At the operator's end of a 950 mm wide outdoor generator canopy, one wall carries a control box in an assembly of at most 40 kg. Seen from outside, from its middle and foot, it needs a 750 x 374 doorway centred 758 mm up, hinged at the left by six M5 screws, 20 mm outside its edge and 86, 107 and 128 above and below its middle; an air inlet under a 690 x 398 grille centred at 212, with six M8 bolts at 0 and ±326 across, ±181 from its centre; and an emergency stop with a 92 mm cup, 328 right and 487 up, held by four M4 screws at ±40 across and ±46 up from its centre. M8 bolts hold its foot at ±90 and ±270, 32 mm in, and the side panels at ±440, 50 mm in and 120, 460 and 800 up; M5 screws at ±80, ±240 and ±400, 32 mm in, hold the roof, 1,008 up over a 2 mm seal, and a 36 mm cable rises 320 right, 59 mm in. Build 300 a year.

Doorway, stop button and air inlet share one face, so I cut them all in one 2 mm DC01 sheet. The laser holds their positions to each other, and an option only changes the cutting file.

The inlet opening is 600 x 316. It leaves a seat of 45 mm at the sides and 41 above and below for the grille and its gasket. The stop's hole is 94, 1 mm clear of its cup all round, and lies in the band between grille and doorway, where it can be reached with the door locked.

Beside the doorway only 100 mm of wall is left. The sheet's sides are folded back 50 and inward 48, and these pillars carry the box's weight down and take the side panels' bolts. Clinch nuts take the hinge screws and grille bolts.

The 45 mm foot flange would touch the load cable, so a 60 mm round notch clears it. The wall is powder coated after the doorway's frame is welded in.

CAD program (build123d, mm):

```python
"""Control wall."""

import math
from collections import namedtuple
from build123d import *

LENGTH, WIDTH, HEIGHT = 2250, 950, 1260
END_X, SIDE_Y = LENGTH / 2, WIDTH / 2
SKID_H, ROOF_H = 250, 90
EAVE_Z = HEIGHT - ROOF_H
WALL_H = EAVE_Z - SKID_H
SHEET = 2
PLATE = 4
BEND = 2 * SHEET  # outside radius of a canopy fold
BOTH = (-1, 1)
CLEAR = {3: 3.4, 4: 4.5, 5: 5.5, 6: 6.6, 8: 9, 10: 11, 12: 13.5}  # ISO 273, medium
CLINCH = {4: (5.4, 7.9, 2), 5: (6.4, 8.7, 2), 6: (8.7, 11, 4), 8: (10.5, 12.7, 5.5)}  # hole, body, height
DECK_GLANDS = {"load": (50, (1066, 320)), "mains and remote start": (25, (1060, 180))}
GLAND_SOCKET_D = {50: 60, 25: 35}
JAMB = 48
CORNER_W = 50
END_H = HEIGHT - SHEET - SKID_H
FLANGE_HOLE = 35
CORNER_BOLT_ZS = (120, 460, 800)
END_FOOT_BOLTS = [(x, 32) for x in (-270, -90, 90, 270)]
END_FLANGE = 45
ROOF_SCREWS = [(x, 32) for x in range(-400, 401, 160)]
ROOF_SEAL_SET = 2
DOOR_GAP = 4
Hinge = namedtuple("Hinge", "height leaf out pin splits screw holes zs")
SMALL_HINGE = Hinge(62, 36, 5, 4, (-19, -6, 6, 19), 5, [(22, -21), (22, 0), (22, 21)], (-107, 107))
CONTROL_W = 750
CONTROL_H = 374
CONTROL_Z = 1008
STOP_AT = (328, 487)
STOP_CUP_D = 92
STOP_SCREWS = [(a * 40, b * 46) for a in BOTH for b in BOTH]
INLET_Z = 212
INLET_OPENING = (600, 316)
INLET_R = 5
INLET_BOLTS = [(x, s * 181) for x in (-326, 0, 326) for s in BOTH]
WAY = {"X": (1, 0, 0), "Y": (0, 1, 0), "Z": (0, 0, 1)}


def shifted(points, *origins):
    return [(u + du, v + dv) for du, dv in origins for u, v in points]


def outline(*corners):
    """A sketch through corners (u, v) or (u, v, radius)."""
    points, runs = [Vector(*c[:2]) for c in corners], []
    for k, (corner, point) in enumerate(zip(corners, points)):
        radius = corner[2] if len(corner) > 2 else 0
        if radius:
            back, on = (points[k - 1] - point).normalized(), (points[(k + 1) % len(points)] - point).normalized()
            half = math.acos(back.dot(on)) / 2
            reach, crown = radius / math.tan(half), radius / math.sin(half) - radius
            runs.append((point + back * reach, point + (back + on).normalized() * crown, point + on * reach))
        else:
            runs.append((point,))
    edges = []
    for run, following in zip(runs, runs[1:] + runs[:1]):
        if len(run) == 3:
            edges.append(Edge.make_three_point_arc(*run))
        if (following[0] - run[-1]).length > 1e-6:
            edges.append(Edge.make_line(run[-1], following[0]))
    return Face(Wire(edges))


def rect(u0, u1, v0, v1, radius=0):
    return outline((u0, v0, radius), (u1, v0, radius), (u1, v1, radius), (u0, v1, radius))


def oblong(size, at=(0, 0), radius=0, grow=0):
    u, v = size[0] / 2 + grow, size[1] / 2 + grow
    return rect(at[0] - u, at[0] + u, at[1] - v, at[1] + v, radius)


def disc(diameter, at=(0, 0)):
    return Face(Wire.make_circle(diameter / 2, Plane((*at, 0))))


def discs(diameter, points):
    return [disc(diameter, at) for at in points]


def folded(thickness, *line):
    """The section of a folded sheet: one face follows the line, and the metal lies to its left."""
    inside = thickness if thickness <= PLATE else 1.5 * thickness
    points = [Vector(*p) for p in line]
    lefts = [Vector(0, 0, 1).cross(b - a).normalized() for a, b in zip(points, points[1:])]
    face, back = [], []
    for point, before, after in zip(points, lefts[:1] + lefts, lefts + lefts[-1:]):
        turn = before.cross(after).Z
        radii = (0, 0) if abs(turn) < 1e-9 else (inside + thickness, inside) if turn > 0 else (inside, inside + thickness)
        other = point + (before + after) * (thickness / (1 + before.dot(after)))
        face.append((point.X, point.Y, radii[0]))
        back.append((other.X, other.Y, radii[1]))
    return outline(*face, *back[::-1])


def pad(axis, start, end, *sketches, mode=Mode.ADD):
    """Extrudes along an axis; sketches are in (y, z), (x, z) or (x, y)."""
    low = min(start, end)
    plane = {"X": Plane.YZ.offset(low), "Y": Plane.XZ.offset(-low), "Z": Plane.XY.offset(low)}[axis]
    extrude([plane * s for s in sketches], amount=abs(end - start), dir=WAY[axis], mode=mode)


def cut(axis, start, end, *sketches):
    pad(axis, start, end, *sketches, mode=Mode.SUBTRACT)


def hinge_holes(hinge, axis_x, hand, mid_z=0):
    """Where the screws of the leaves on one side of the pin pass the sheet."""
    return [(axis_x + hand * x, mid_z + level + z) for level in hinge.zs for x, z in hinge.holes]


def end_wall(*openings):
    y, top, mitre_top = SIDE_Y, END_H - ROOF_SEAL_SET, WALL_H + CORNER_W - BEND - 1
    with BuildPart() as wall:
        pad("Z", BEND, mitre_top, folded(SHEET, (JAMB - y, CORNER_W), (-y, CORNER_W), (-y, 0), (y, 0), (y, CORNER_W),
                                         (y - JAMB, CORNER_W)))
        cut("X", -y, y, outline((BEND, mitre_top), (CORNER_W - BEND, WALL_H + BEND - 1), (CORNER_W - BEND, WALL_H - 1),
                                (CORNER_W, WALL_H - 1), (CORNER_W, mitre_top)))
        pad("X", BEND - y, y - BEND, folded(SHEET, (END_FLANGE, top), (0, top), (0, 0), (END_FLANGE, 0)))
        cut("Z", top - SHEET, top, *discs(CLINCH[5][0], ROOF_SCREWS))
        cut("Z", 0, SHEET, *discs(CLEAR[8], END_FOOT_BOLTS))
        cut("Y", CORNER_W - SHEET, CORNER_W,
            *discs(CLINCH[8][0], [(s * (y - FLANGE_HOLE), z) for s in BOTH for z in CORNER_BOLT_ZS]))
        cut("Y", 0, SHEET, *openings)
    return wall.part


CONTROL_HINGE_X = (DOOR_GAP - CONTROL_W) / 2

mid, (size, (x, y)) = CONTROL_Z - SKID_H, DECK_GLANDS["load"]
with BuildPart() as wall:
    add(end_wall(oblong((CONTROL_W, CONTROL_H), (0, mid), 2), oblong(INLET_OPENING, (0, INLET_Z), INLET_R),
                 disc(STOP_CUP_D + 2, STOP_AT),
                 *discs(CLEAR[4], shifted(STOP_SCREWS, STOP_AT)), *discs(CLINCH[8][0], shifted(INLET_BOLTS, (0, INLET_Z))),
                 *discs(CLINCH[5][0], hinge_holes(SMALL_HINGE, CONTROL_HINGE_X, -1, mid))))
    cut("Z", 0, SHEET, disc(GLAND_SOCKET_D[size], (y, END_X - x)))  # its foot clears the load cable

result = wall.part
```
